Each blade of a rotary mower hangs under a spinning bar and swings freely on this part. Heights are from the bar's lower face.

- Bar: 10 mm thick, with a 16.2 mm hole. An M16 lock nut, 19.6 mm high, sits on top.
- Blade: 5 mm thick where it swings, with a 22 mm hole. It must turn freely after the nut is tight.
- The blade's cutting edge runs 17.5 mm below the bar. Nothing may reach down to it.
- Pull: 8 kN sideways at 2,300 rpm, with shocks from stones.
- Blades are changed outdoors with hand tools.
- Sand, wet grass.
- Two in each mower, 400 a year.

Losing this bolt throws a blade, so it is turned from 42CrMo4, hardened and tempered tough.

A shoulder separates clamping from swinging. The 16 mm shank pulls tight in the bar. The journal, 21.7 mm thick and 5.5 long, leaves the blade 0.3 mm of play and 0.5 mm of end play. The blade presses on it with 8,000 / (21.7 × 5) = 74 MPa. At the bar's face a plain shank would see 40 MPa of shear and, with the blade's middle 3 mm away, 60 MPa of bending, but it would meet the shoulder there in a sharp corner, where a hardened bolt under shocks starts to crack. So the shank has a groove against the shoulder, 2 mm wide and 15 mm across its floor, with 0.5 mm radii in its corners and its far side sloped at 45 degrees; the groove sees 45 MPa of shear and, as the bar holds the shank only beyond it, 5 mm from the blade's middle, up to 121 MPa of bending.

The head is 34 mm wide and 5 thick and ends 10.5 mm below the bar, 7 mm above the cutting edge. It is bevelled and has no flats that grit would wear off. The bolt is held by a 6 mm hexagon socket in its upper tip while the nut is turned. The 32 mm shank passes bar and nut with 2.4 mm over.

The model, in build123d:

```python
"""Blade bolt, drawn head up: z = 0 is the bar's lower face, and +z points down in the mower."""

from build123d import *

BLADE_T = 5
BLADE_HOLE = 22
BLADE_PLAY, BLADE_END_PLAY = 0.3, 0.5
BLADE_BOLT_D = 16
BLADE_BOLT_HEAD = (34, 5)
BLADE_BOLT_L = 32
BLADE_BOLT_SOCKET = (6, 7, 10)
BLADE_BOLT_GROOVE = (15, 2, 0.5)  # across its floor, width, corner radius
UP = (0, 0, 1)
ON_BASE = (Align.CENTER, Align.CENTER, Align.MIN)


def outline(*corners, mode=Mode.ADD):
    """Adds a polygon to the open sketch; a corner's third number is its radius."""
    points = [c[:2] for c in corners]
    if sum(a[0] * b[1] - a[1] * b[0] for a, b in zip(points, points[1:] + points[:1])) < 0:
        points.reverse()
    face = Face(Wire.make_polygon(points))
    for x, y, *radius in corners:
        if radius and radius[0]:
            face = face.fillet_2d(radius[0], [face.vertices().sort_by_distance((x, y, 0))[0]])
    add(face, mode=mode)


def bore(d, at, way, length):
    """Drills the open part from a point, along a direction."""
    with Locations(Plane(origin=at, z_dir=way)):
        Cylinder(d / 2, length, align=ON_BASE, mode=Mode.SUBTRACT)


def turned(*profile):
    """The half section (radius, z) of a round piece."""
    with BuildSketch(Plane.XZ) as section:
        outline(*profile)
    return section.sketch


def hexagon(flats, low, high, mode=Mode.ADD):
    with BuildSketch(Plane.XY.offset(low)) as section:
        RegularPolygon(flats / 2, 6, major_radius=False)
    extrude(section.sketch, high - low, mode=mode)


head = BLADE_BOLT_HEAD
journal_d = BLADE_HOLE - BLADE_PLAY
journal_l = BLADE_T + BLADE_END_PLAY
shank_d = BLADE_BOLT_D
length = BLADE_BOLT_L
socket = BLADE_BOLT_SOCKET
groove = BLADE_BOLT_GROOVE

rim, journal, shank, top = head[0] / 2, journal_d / 2, shank_d / 2, journal_l + head[1]
floor = groove[0] / 2
with BuildPart() as bolt:
    revolve(turned((0, -length), (shank - 1.2, -length), (shank, 1.2 - length),
                   (shank, -groove[1]), (floor, shank - floor - groove[1], groove[2]), (floor, 0, groove[2]),  # keeps the shoulder's corner from cracking
                   (journal, 0), (journal, journal_l),
                   (rim, journal_l), (rim, top - 3), (rim - 5, top), (0, top)), Axis.Z)
    bore(socket[0], (0, 0, -length), UP, socket[2])
    hexagon(socket[0], -length, socket[1] - length, Mode.SUBTRACT)

result = bolt.part
```
